One wire pulls this slide in a toy's palm, and it pulls four finger straps. Datum: palm front, hand's centreline, at the seam; X rearward, Z toward the palm side.

- Strap eyes: 3.4 mm holes, 2.2 thick, tops at Z 1; X 12, Y ±8 and ±24.
- ABS rails: inner faces Y ±13.4, tops Z 1.1. Keepers above at Y ±10.3, Z 3.2. Free depth to Z −7, except over the 1.1 mm ribs that hold the eyes up: Y ±9.6 and ±24, tops Z −1.35.
- Front stop: X 5.5. Travel 22.5 mm rearward.
- Wire: 1.6 mm at Y 3.9, Z 0; its 3 x 0.7 mm head pulls on a face at X 19. It is laid in from above and must find its seat again if the fingers are pushed shut.
- Return spring on the same line: 9 mm outside, 7.6 inside, from X 21 to a wall at X 64.
- 100 N on the wire, up to 91 N of it on one outer strap. Never oiled.
- 200,000 a year.

Acetal slides dry on ABS and is strong enough for small posts, so this is one acetal moulding. A plate 1.8 mm thick and 54 wide lies between rails and keepers. Four 3.2 mm posts hang into the eyes. One post with 91 N on a lever of 1.25 mm sees 35 MPa, about half of what acetal stands.

An outer strap pulls 28 mm off the wire, so two runners 34.4 mm long go down between the rails. They lock only above a friction of 0.61, and their front ends meet the stop. A 2 mm collar stands between wire head and spring, and a grooved stem, 6.6 mm thick and 18 long, keeps the spring straight. At full travel it still ends 2.5 mm short of the wall. The head drops through a window and is drawn under two lips, whose ramps lead it home again. A slot in the plate clears the spring.

The part in FreeCAD (millimetres):

```python
"""Yoke. A plate with a post for each tendon's eye, two long runners, a grooved stem, and a collar between the wire's head and the spring"""

import math
import FreeCAD as App
import Part
from FreeCAD import Vector

RIB_DRAFT = 0.6
FINGERS = {"index": (24, 27, 24.5, 26.5), "middle": (8, 29, 27, 26.5), "ring": (-8, 27, 24.5, 26.5), "little": (-24, 21, 21, 23.5)}
STRAP_TOP = 1
EYE_X = 12
EYE_THICKNESS = 2.2
EYE_POST = 3.2
EYE_PLAY = 0.15
WIRE_Y = 3.9
FRONT_HEAD = 3
HEAD_HEIGHT = 0.7
YOKE_FROM, YOKE_TO, YOKE_WIDTH, YOKE_THICKNESS = 9.5, 19, 54, 1.8
YOKE_UNDER = STRAP_TOP + EYE_PLAY
RUNNER_FROM, RUNNER_TO, RUNNER, RUNNER_FOOT = 5.5, 40, 1.6, -3.5
RAIL_Y = 13.4
RAIL = 1.3
SLIDE_PLAY = 0.25
STEM, STEM_LENGTH, COLLAR, WIRE_GROOVE, HEAD_LIP, HEAD_LEAD = 6.6, 18, 2, 1.8, 2, 0.5
SPRING_OUTER = 9
SPRING_PLAY = 0.4
SPRING_FROM = YOKE_TO + COLLAR


def tan(degrees):
    return math.tan(math.radians(degrees))


def outline(corners, z):
    """A polygon with a radius at each corner, at height z."""
    points = [Vector(x, y, z) for x, y, _ in corners]
    bends = []
    for i, (_, _, radius) in enumerate(corners):
        corner = points[i]
        back = (points[i - 1] - corner).normalize()
        ahead = (points[(i + 1) % len(points)] - corner).normalize()
        angle = back.getAngle(ahead) / 2
        reach = radius / math.tan(angle)
        middle = corner + (back + ahead).normalize() * (radius / math.sin(angle) - radius)
        bends.append((corner + back * reach, middle, corner + ahead * reach))
    edges = []
    for i, (start, middle, end) in enumerate(bends):
        if corners[i][2]:
            edges.append(Part.Arc(start, middle, end).toShape())
        edges.append(Part.LineSegment(end, bends[(i + 1) % len(bends)][0]).toShape())
    return Part.Face(Part.Wire(edges))


def across(points, width):
    """A side profile of (x, z) points, drawn out across Y."""
    corners = [Vector(x, -width / 2, z) for x, z in points]
    return Part.Face(Part.makePolygon(corners + corners[:1])).extrude(Vector(0, width, 0))


def rib(x0, x1, y0, y1, tip, root, draft=RIB_DRAFT):
    """A rib of these sizes at its tip, which thickens toward its root."""
    grow = abs(root - tip) * tan(draft)
    x0, x1 = min(x0, x1), max(x0, x1)
    y0, y1 = min(y0, y1), max(y0, y1)
    wires = []
    for z, more in ((tip, 0), (root, grow)):
        corners = [
            Vector(x0 - more, y0 - more, z),
            Vector(x1 + more, y0 - more, z),
            Vector(x1 + more, y1 + more, z),
            Vector(x0 - more, y1 + more, z),
        ]
        wires.append(Part.makePolygon(corners + corners[:1]))
    return Part.makeLoft(wires, True, True)


def post(x, y, diameter, tip, root, draft):
    """A boss or a core pin of this diameter at its tip, which thickens toward its root."""
    base, up, height = Vector(x, y, tip), Vector(0, 0, root - tip), abs(root - tip)
    if draft:
        return Part.makeCone(diameter / 2, diameter / 2 + height * tan(draft), height, base, up)
    return Part.makeCylinder(diameter / 2, height, base, up)


def head_pocket():
    """The wire's head drops through a window in the yoke, and is drawn back under two lips; the core reaches under them.
    Their ramps lead the head home again after the fingers have been pushed shut"""
    half, lip = FRONT_HEAD / 2 + 0.15, YOKE_TO - HEAD_LIP
    under, roof = YOKE_UNDER - 0.2, FRONT_HEAD / 2 + 0.1
    profile = [(lip - 0.5, under), (YOKE_TO, under), (YOKE_TO, roof), (lip + HEAD_LIP / 2, roof), (lip, roof + HEAD_LEAD), (lip - 0.3, roof + HEAD_LEAD)]
    return across(profile, 2 * half).translated(Vector(0, WIRE_Y, 0))


def wire_groove():
    """The wire lies in a groove along collar and stem, where the spring shuts it in."""
    lip, half = YOKE_TO - HEAD_LIP, FRONT_HEAD / 2 + 0.15
    window = rib(lip - HEAD_HEIGHT - 1, lip, WIRE_Y - half, WIRE_Y + half, YOKE_UNDER, SPRING_OUTER, 3)
    return window.fuse(rib(lip - 0.5, SPRING_FROM + STEM_LENGTH + 1, WIRE_Y - WIRE_GROOVE / 2, WIRE_Y + WIRE_GROOVE / 2, -WIRE_GROOVE / 2, SPRING_OUTER))


half, runner_out, slot = YOKE_WIDTH / 2, RAIL_Y - SLIDE_PLAY, SPRING_OUTER / 2 + SPRING_PLAY
flank = [(YOKE_FROM, half, 2), (YOKE_TO, half, 2), (YOKE_TO + 7, RAIL_Y + RAIL + 2, 6), (RUNNER_TO, RAIL_Y + RAIL / 2, 0)]
thickness = Vector(0, 0, YOKE_THICKNESS)
yoke = outline([*flank, *[(x, -y, radius) for x, y, radius in flank[::-1]]], YOKE_UNDER).extrude(thickness)
yoke = yoke.cut(outline([(SPRING_FROM - 0.1, WIRE_Y + slot, 0), (RUNNER_TO + 1, WIRE_Y + slot, 0), (RUNNER_TO + 1, -WIRE_Y - slot, 0), (SPRING_FROM + 6, -WIRE_Y - slot, 3), (SPRING_FROM - 0.1, WIRE_Y - slot, 0)], YOKE_UNDER).extrude(thickness))

for way in (1, -1):
    yoke = yoke.fuse(rib(RUNNER_FROM + 0.05, RUNNER_TO - 0.1, way * (runner_out - RUNNER), way * (runner_out - 0.05), RUNNER_FOOT, YOKE_UNDER))
yoke = yoke.removeSplitter()
# the short edges at both ends of each runner's foot
runner_ends = [e for e in yoke.Edges if e.CenterOfMass.z < RUNNER_FOOT + 0.01 and e.Length < RUNNER]
yoke = yoke.makeChamfer(0.8, runner_ends)

for y, *_ in FINGERS.values():
    tip = STRAP_TOP - EYE_THICKNESS
    yoke = yoke.multiFuse([post(EYE_X, y, EYE_POST, tip + 0.4, YOKE_UNDER, 0), post(EYE_X, y, EYE_POST - 0.8, tip, tip + 0.4, 45)])

end, lean = SPRING_FROM + STEM_LENGTH, 0.05
profile = [(YOKE_TO, 0), (YOKE_TO, FRONT_HEAD / 2 + 0.2), (YOKE_TO + lean, SPRING_OUTER / 2), (SPRING_FROM - lean, SPRING_OUTER / 2), (SPRING_FROM, STEM / 2), (end - 1.5, STEM / 2), (end, STEM / 2 - 1), (end, 0)]
corners = [Vector(x, WIRE_Y, radius) for x, radius in profile]
stem = Part.Face(Part.makePolygon(corners + corners[:1])).revolve(Vector(0, WIRE_Y, 0), Vector(1, 0, 0), 360)
yoke = yoke.fuse(stem)
yoke = yoke.fuse(Part.makeBox(SPRING_FROM - 0.1 - YOKE_TO, SPRING_OUTER, YOKE_UNDER, Vector(YOKE_TO, WIRE_Y - SPRING_OUTER / 2, 0)))
yoke = yoke.cut(wire_groove()).cut(head_pocket())

result = yoke.removeSplitter()
Part.show(result)
```
